Frame of a waterproof micro servo, 30,000 a year. Datum: centre of its lower face, x toward the output, z up.

- Covers above and below: 22.5 x 12.5, R1.5. The upper one stops at z 9.7, where it has squeezed a gasket 0.7 high to 0.5; its cavity, 10.4 wide, square at x -10 and half round about x 5.2, must be centred.
- Motor from below: 8 (along x) x 10, at x -5.9, face at z 8.6, nose 3.0 x 0.7.
- Gear pin, 1.0 diameter, x -0.8, foot at z 7.8, about 20 N sideways.
- Ball bearing 6 x 2.5 at x 5.2, underside z 6.9: 39 N sideways, 40 N down.
- Potentiometer below it: 9.5 diameter, top at z 6.1, bush 3.0 x 0.5, ears 1.4 wide at y ±4.25. It may not turn.
- Board, 10.75 x 9.8, from x -0.85, pushed up to z 2.9 at its long edges.
- Gears: one on the pin from z 9.55; one of 10.14 diameter at x 5.2 from z 10.3.
- Four 1.4 mm screws pass at x ±9.65, y ±4.65.

The motor, the gear pin's foot and the lower bearing all take their places from this part, so I want it in one moulding: PA6-GF30, with the motor's nose bore, pin socket and bearing seat formed by the same half of the tool.

A 0.8 mm deck separates the gears from the pockets below. The bearing is pressed into a 5.96 mm seat in a 7.6 mm boss, and a 0.8 mm floor under it takes the 40 N push. The pin's blind socket lies in the web between the motor's and the potentiometer's pockets, about 2.2 mm thick.

The potentiometer's ears go between straight cheeks set 0.04 mm tight, so it has no play at any depth. Four ledges at z 2.9 stop the board. Two sizes let the part leave a plain two-part tool. The ledges near the motor stand at x 1.4, 0.11 mm clear of the cored holes beside them; at x 1.0 they would overhang those holes by up to 0.18 mm. The board's bay ends at x 10.1 at the lower face; from 10.05, its drafted end wall would leave the potentiometer's pocket reaching 0.04 mm behind it.

On top, a rim fits the cover's cavity with 0.02 mm of play a side. It is 0.7 mm high near the motor but only 0.4 under the large gear, which leaves that gear 0.2 mm. At the motor end no wall fits between screw holes and motor, so slots join them.

The part in CadQuery (millimetres):

```python
"""Middle case. The solid's origin is the brief's datum, but the heights below (names in _z and _top, and the gears' z0 and z1) count from the underside of the whole servo, 4.5 mm lower."""

import math
import cadquery as cq

case_l, case_w, corner_r = 22.5, 12.5, 1.5
draft = 0.5
gasket_gap, gasket_w = 0.5, 0.6  # the lip inside each gasket is the hard stop of its joint
bottom_top, middle_top = 4.0, 13.7
middle_z, deck_z = bottom_top + gasket_gap, middle_top + gasket_gap
room_x0 = -10.0
room_r = 5.2
screw_dx, screw_dy = 19.3, 9.3
screw_hole = 1.5
post_d = 3.0
channel_w = 1.2
screw_spots = [(sx * screw_dx / 2, sy * screw_dy / 2) for sx in (-1, 1) for sy in (-1, 1)]
deck_t, bay_w, bay_x0, bay_x1, bay_z = 0.8, 10.1, -1.0, 10.1, 9.1  # bay_x1: the drafted end wall stays clear of the potentiometer's pocket up to bay_z
well_z = 13.9  # the floor of the gear room
rim_t, rim_h, rim_x0, rim_end_w, rim_play = 0.7, 0.7, -8.0, 6.0, 0.02
rim_low_x, rim_low_h = 2.0, 0.4  # the rim is lower under the centre wheel
core_d, core_x, core_y = 2.0, 0.1, 3.9
ledge_l, ledge_w, ledge_xs = 0.8, 0.5, (1.4, 7.8)  # the first pair clears the cored holes, the second runs into the screw posts
thrust_d, thrust_h, lower_boss_d = 1.7, 0.15, 7.6
lead_in = 0.15
module = 0.3
motor_pinion_teeth, bottom_wheel_teeth = 7, 27
bottom_pinion_teeth, centre_wheel_teeth = 7, 33
slip = 0.01
seat_grip, socket_grip = 0.04, 0.01  # lower bearing, potentiometer's ears and gear pin in plastic
pin_d = 1.0
pin_z = 12.3
output_x = 5.2
pin_x = output_x - module * (bottom_pinion_teeth + centre_wheel_teeth) / 2
motor_x = pin_x - module * (motor_pinion_teeth + bottom_wheel_teeth) / 2
lower_od = 6.0
lower_w = 2.5
lower_z = well_z - lower_w
motor_d = 10.0
motor_flats = 8.0
motor_gap = 0.1
nose_d = 3.0
motor_z = well_z - deck_t
pot_d = 9.5
pot_h = 2.4
pot_z = lower_z - deck_t
pot_gap = 0.1
pot_bush_d = 3.0
ear_l = 1.4
ear_w = 0.8
ear_y = 4.25
cheek_t = 0.8
pot_foot_h = 0.6
pot_foot_gap = 0.2
board_t = 0.8
board_r = 0.6
board_z = pot_z - pot_h - pot_foot_h - pot_foot_gap - board_t


def level(z, base=0.0):
    """The level plane at height z of the servo, for a piece whose origin lies at height base."""
    return cq.Workplane("XY", origin=(0, 0, z - base))


def screw_channel(x, y, height):
    """Slot that opens a screw hole at the motor end to the motor's pocket, where no wall fits between them."""
    length = post_d / 2 + channel_w
    return (
        cq.Workplane(cq.Plane(origin=(x, y, 0), xDir=(motor_x - x, -y, 0), normal=(0, 0, 1)))
        .center(length / 2, 0)
        .rect(length, channel_w)
        .extrude(height, taper=draft)
    )


base = middle_z
case = (
    cq.Workplane("XY")
    .placeSketch(cq.Sketch().rect(case_l, case_w).vertices().fillet(corner_r))
    .extrude(middle_top - base, taper=draft)
)
lip = (  # gasket lip and deck
    level(middle_top, base)
    .rect(case_l - 2 * gasket_w, case_w - 2 * gasket_w)
    .extrude(gasket_gap)
    .edges("|Z")
    .fillet(corner_r - gasket_w)
)
case = case.union(lip)

rim_r, end_x = room_r - rim_play, room_x0 + rim_play
well_r = rim_r - rim_t
rim_start = rim_low_x - rim_t
rim = (  # locates the gear cover
    level(deck_z, base)
    .moveTo(rim_start, -rim_r)
    .lineTo(output_x, -rim_r)
    .threePointArc((output_x + rim_r, 0), (output_x, rim_r))
    .lineTo(rim_start, rim_r)
    .lineTo(rim_start, well_r)
    .lineTo(output_x, well_r)
    .threePointArc((output_x + well_r, 0), (output_x, -well_r))
    .lineTo(rim_start, -well_r)
    .close()
    .extrude(rim_low_h)
    .faces(">Z")
    .edges()
    .chamfer(lead_in)
)
rails = (
    level(deck_z, base)
    .pushPoints([((rim_x0 + rim_low_x) / 2, side * (rim_r - rim_t / 2)) for side in (-1, 1)])
    .rect(rim_low_x - rim_x0, rim_t)
    .moveTo(end_x + rim_t / 2, 0)
    .rect(rim_t, rim_end_w)
    .extrude(rim_h)
    .faces(">Z")
    .edges()
    .chamfer(lead_in)
)
well = (  # the gears' well
    level(well_z, base)
    .moveTo(rim_x0, -well_r)
    .lineTo(output_x, -well_r)
    .threePointArc((output_x + well_r, 0), (output_x, well_r))
    .lineTo(rim_x0, well_r)
    .close()
    .extrude(deck_z - well_z)
    .edges("|Z and <X")
    .fillet(1)
)
thrust_face = level(well_z, base).center(pin_x, 0).circle(thrust_d / 2).extrude(thrust_h)
case = case.union(rim).union(rails).cut(well).union(thrust_face)

motor_pocket = (  # motor pocket
    cq.Workplane("XY")
    .center(motor_x, 0)
    .circle(motor_d / 2 + motor_gap)
    .extrude(motor_z - base, taper=draft)
    .intersect(
        cq.Workplane("XY")
        .center(motor_x, 0)
        .rect(motor_flats + 2 * motor_gap, 2 * motor_d)
        .extrude(motor_z - base, taper=draft)
    )
)
case = case.cut(motor_pocket)
for x, y in screw_spots[:2]:
    case = case.cut(screw_channel(x, y, motor_z - base))

# board bay, with round posts about the screws, each filled out to its corner of the case
post_x, post_y = (screw_dx - post_d) / 2, (screw_dy - post_d) / 2
bay = (
    cq.Sketch()
    .polygon(
        [
            (bay_x0, -bay_w / 2),
            (post_x, -bay_w / 2),
            (post_x, -post_y),
            (bay_x1, -post_y),
            (bay_x1, post_y),
            (post_x, post_y),
            (post_x, bay_w / 2),
            (bay_x0, bay_w / 2),
            (bay_x0, -bay_w / 2),
        ]
    )
    .vertices("<X")
    .fillet(board_r / 2)
    .reset()
    .vertices(cq.selectors.BoxSelector((post_x - 0.1, -post_y - 0.1, -1), (post_x + 0.1, post_y + 0.1, 1)))
    .fillet(post_d / 2)
    .reset()
)
case = case.cut(cq.Workplane("XY").placeSketch(bay).extrude(bay_z - base, taper=draft))
ledges = (  # ledges over the board
    level(board_z + board_t, base)
    .pushPoints([(x, side * bay_w / 2) for x in ledge_xs for side in (-1, 1)])
    .rect(ledge_l, 2 * ledge_w)
    .extrude(bay_z - board_z - board_t)
)
case = case.union(ledges)

# potentiometer pocket and two cored holes
pot_pocket = (
    level(bay_z, base)
    .center(output_x, 0)
    .circle(pot_d / 2 + pot_gap)
    .extrude(motor_z - bay_z, taper=draft)
)
cores = (
    level(bay_z, base)
    .pushPoints([(core_x, core_y), (core_x, -core_y)])
    .circle(core_d / 2)
    .extrude(motor_z - bay_z, taper=draft)
)
lower_boss = level(pot_z, base).center(output_x, 0).circle(lower_boss_d / 2).extrude(motor_z - pot_z)
cheeks = (  # the potentiometer's ears are pressed in between straight cheeks, so that it has no play at any depth
    level(pot_z, base)
    .center(output_x, 0)
    .rarray(ear_l - seat_grip + cheek_t, 2 * ear_y, 2, 2)
    .rect(cheek_t, 2 * ear_w + 4 * pot_gap)
    .extrude(motor_z - pot_z)
    .edges("|Y and <Z")
    .chamfer(lead_in)
)
case = case.cut(pot_pocket).cut(cores).union(lower_boss).union(cheeks)

case = (
    case.copyWorkplane(level(well_z, base).center(output_x, 0))
    .cboreHole(pot_bush_d + 2 * pot_gap, lower_od - seat_grip, lower_w, well_z - pot_z)
)
case = (
    case.copyWorkplane(level(well_z, base).center(output_x, 0))
    .cskHole(pot_bush_d + 2 * pot_gap, lower_od + 2 * lead_in, 60, lower_w)
)
case = (
    case.copyWorkplane(cq.Workplane("YX", origin=(motor_x, 0, motor_z - base)))
    .cskHole(nose_d + slip, nose_d + 2 * lead_in, 90, deck_t)
)
case = (
    case.copyWorkplane(level(well_z + thrust_h, base).center(pin_x, 0))
    .cskHole(pin_d - socket_grip, pin_d + 2 * lead_in, 82, well_z + thrust_h - pin_z)
)
screw_holes = (
    cq.Workplane("XY")
    .pushPoints(screw_spots)
    .circle(screw_hole / 2 + (deck_z - base) * math.tan(math.radians(draft)))
    .extrude(deck_z - base, taper=draft)
)
case = case.cut(screw_holes)

result = case
```
